Please draw the fixed border round one end of a cart's deck. The removable deck plate inside it is 12 thick and must finish flush, with a 3 mm seam.

Take the end's outer face as x 0, measured inward, and the middle line as y 0. The deck's outline runs straight along x 0 to y ±580, then at 45° to x 420, y ±1000. There it meets side borders 40 wide.

Border and deck plate share the same supports, which reach 66 in from the outline. The deck plate needs at least 20 of it. Trolleys and loads knock this edge. We build 40 a year.

Of the 66 mm of support, the deck plate needs 20 and the seam takes 3, so the border can be at most 43 wide. I make it 40, which matches the side borders and leaves 23 under the plate.

Three flat bars with mitred ends would do, but the two joints would sit on the corners that get hit, and each would have to be set to angle. Laser cutting the whole border from 12 mm S355 plate gives both 45° corners in one piece, 2000 across and 420 deep. The plate from inside it can be used for smaller parts.

The ends are cut square to the cart's length, at x 420. Measured there, the slanted strip is 57 wide, so it covers the full end of a 40 side border. It is welded down, so it has no holes.

The part in CadQuery (millimetres):

```python
"""Nose rim. Here x runs outward from the cart's middle: the brief's x 0 is at 4200, and its x 420 at 3780. The underside is on z = 0."""

import math
import cadquery as cq

LENGTH, WIDTH, CORNER = 8400, 2000, 420
DECK_T = 12
RIM_W = 40
NOSE_X, SIDE_Y = LENGTH / 2, WIDTH / 2
SIDE_X, NOSE_Y = NOSE_X - CORNER, SIDE_Y - CORNER
CORNER_ANGLE = 45
MITRE = math.tan(math.radians(CORNER_ANGLE / 2))


def deck_end(inset, start):
    """Corners of the deck's end, so far inside its edge, from x = start."""
    slant = NOSE_X + NOSE_Y - inset / math.cos(math.radians(CORNER_ANGLE))
    half = [(NOSE_X - inset, NOSE_Y - inset * MITRE)]
    half += [(start, slant - start)] if start >= SIDE_X else [(SIDE_X - inset * MITRE, SIDE_Y - inset), (start, SIDE_Y - inset)]
    return [(x, -y) for x, y in half[::-1]] + half


rim = (
    cq.Workplane("XY")
    .polyline(deck_end(0, SIDE_X) + deck_end(RIM_W, SIDE_X)[::-1])
    .close()
    .extrude(DECK_T)
)

result = rim
```
